This plate covers an electron gun's four-pocket turret and leaves only the working pocket open. High vacuum.

Origin: working pocket's centre, y to the rear, heights from the baseplate. Pocket mouths are 37.6 across, at (0, 0), (±36, 36) and (0, 72). The turret's top turns at height 171.

The beam rises at y = -76, crests at height 206 and falls into the working pocket; keep 44 of width free for it. Steel pole plates stand at x = ±64 with 9 mT between them, and hold the cover by 5.5 holes at y = -55 and 105, height 179. Pole tips slide at height 185, reaching in to x = ±27 from y = -82 to -58.

Two water-cooled copper pillars end at height 173, with 5.5 holes at (±54, 88). Allow 500 W from melt and stray electrons, an estimate.

25 a year.

Heat and magnetism pick the material. The cover bridges two magnet poles, so steel would short their field. From the opening to the pillar screws the heat travels 60 mm: in copper, 500 × 0.06 / (390 × 0.128 × 0.012) = 50 K, but in stainless steel over twenty times that. Oxygen-free copper suits the vacuum.

It is milled from plate, 128 by 210 by 12. That fills the space between the pole plates and the height from the pillars at 173 to the pole tips at 185, and leaves 2 over the turret.

The opening starts at the front edge as a slot 44 wide for the beam, widens to about 86 beside the working pocket and narrows again behind it. Its rear slanted edges pass 26.5 from the working pocket's centre and 24.4 from its neighbours', so one mouth is free and the others are covered by over 5 mm.

All threads are M5: two in each side edge at mid-thickness, and two from below, 8 deep, that don't pierce the top. All six are blind, so they take vented screws; behind plain ones, trapped gas would seep into the vacuum.

The part in CadQuery (millimetres):

```python
"""Gun cover. Its top lies on z = 0, which is height 185 over the baseplate."""

import cadquery as cq

GUN_TOP = 185
GUN_HALF = 64
GUN_Y = (-85, 125)
COVER_SCREWS = [(-54, 88), (54, 88)]
POLE_SCREWS = {"body": [(8, 115), (72, 115)], "cover": [(-55, 179), (105, 179)], "coil": [(-55, 163)]}
COVER_T = 12

# Half of the opening; a third number rounds that corner.
half = [(22, GUN_Y[0]), (22, -30, 4), (46, -10, 6), (10, 28, 10)]
opening = (
    cq.Workplane("XY")
    .polyline([p[:2] for p in half] + [(-p[0], p[1]) for p in half[::-1]])
    .close()
    .extrude(-COVER_T)
)
for x, y, radius in half[1:]:
    corners = cq.selectors.BoxSelector((-x - 1, y - 1, -COVER_T), (x + 1, y + 1, 0))
    opening = opening.edges("|Z").edges(corners).fillet(radius)

part = (
    cq.Workplane("XY", origin=(-GUN_HALF, GUN_Y[0], -COVER_T))
    .box(2 * GUN_HALF, GUN_Y[1] - GUN_Y[0], COVER_T, centered=False)
    .cut(opening)
)

# Side taps
for s in (-1, 1):
    taps = (
        cq.Workplane("YZ", origin=(s * GUN_HALF, 0, 0))
        .pushPoints([(y, z - GUN_TOP) for y, z in POLE_SCREWS["cover"]])
        .circle(5 / 2)
        .extrude(-s * 12)
    )
    part = part.cut(taps)

# Blind screw holes from below
screws = (
    cq.Workplane("XY", origin=(0, 0, -COVER_T))
    .pushPoints(COVER_SCREWS)
    .circle(5 / 2)
    .extrude(8)
)
part = part.cut(screws)

result = part
```
